A pressure-sensitive rubber edge wraps round the front of a driverless pallet stacker and stops it on contact. This part backs the rubber.

- The rubber is 25 mm thick and 40 mm high, with a self-adhesive back. It needs support over its full height and length.
- The rubber's outer face is 1,000 mm wide, has front corners of 150 mm radius and runs back 575 mm from the front.
- A flat 6 mm steel tray lies inside the part along its whole length, level with its foot, and holds it to the truck.
- The rubber's 4 mm lead comes out at the back of the front run, 283 mm left of the middle and 21 mm over the foot.
- In the worst case the truck pushes its flat front against a wall with 2.6 kN.
- It is used indoors, on 300 trucks a year.

The rubber only senses well on a smooth, continuous backing, so one strip runs right round. It is 4 mm S235, laser-cut with its lead hole and rolled at the two corners. Flat strip needs no tool of its own.

Its outer face lies 25 mm inside the rubber's, which makes it 950 mm wide with corners of 125 mm. The strip is 40 mm high, like the rubber, so the whole adhesive face is used.

The tray is welded along the foot, and the strip above it works as a short upright cantilever. Pushed at mid-height, 14 mm over the tray, 2.6 kN along the 700 mm straight front gives 36 N m on 1,870 mm³, or 20 MPa. A blow on a shorter length is harder, and 4 mm leaves room for that. The 10 mm hole passes the 4 mm lead with room to spare.

The part in OpenSCAD (millimetres):

```openscad
// Bumper carrier.

$fn = 360;

EDGE_LEAD = [-283, 128];
BUMPER_HALF = 500;
BUMPER_FRONT = -275;
BUMPER_END = 300;
BUMPER_R = 150;
BUMPER_Z = 107;
BUMPER_H = 40;
EDGE_T = 25;
CARRIER_T = 4;
eps = 0.01;

// The area within the bumper's outline, this far inside the rubber's face.
module bumper_area(inset, end = BUMPER_END) {
    x = BUMPER_HALF - inset;
    y = BUMPER_FRONT + inset;
    r = BUMPER_R - inset;
    hull() {
        for (side = [-1, 1])
            translate([side * (x - r), y + r]) circle(r);
        translate([-x, y + r]) square([2 * x, end - y - r]);
    }
}

difference() {
    linear_extrude(BUMPER_H)
        difference() {
            bumper_area(EDGE_T);
            bumper_area(EDGE_T + CARRIER_T, BUMPER_END + eps);
        }
    rotate([90, 0, 0])
        translate([EDGE_LEAD[0], EDGE_LEAD[1] - BUMPER_Z, 0])
            cylinder(d = 10, h = -BUMPER_FRONT);
}
```
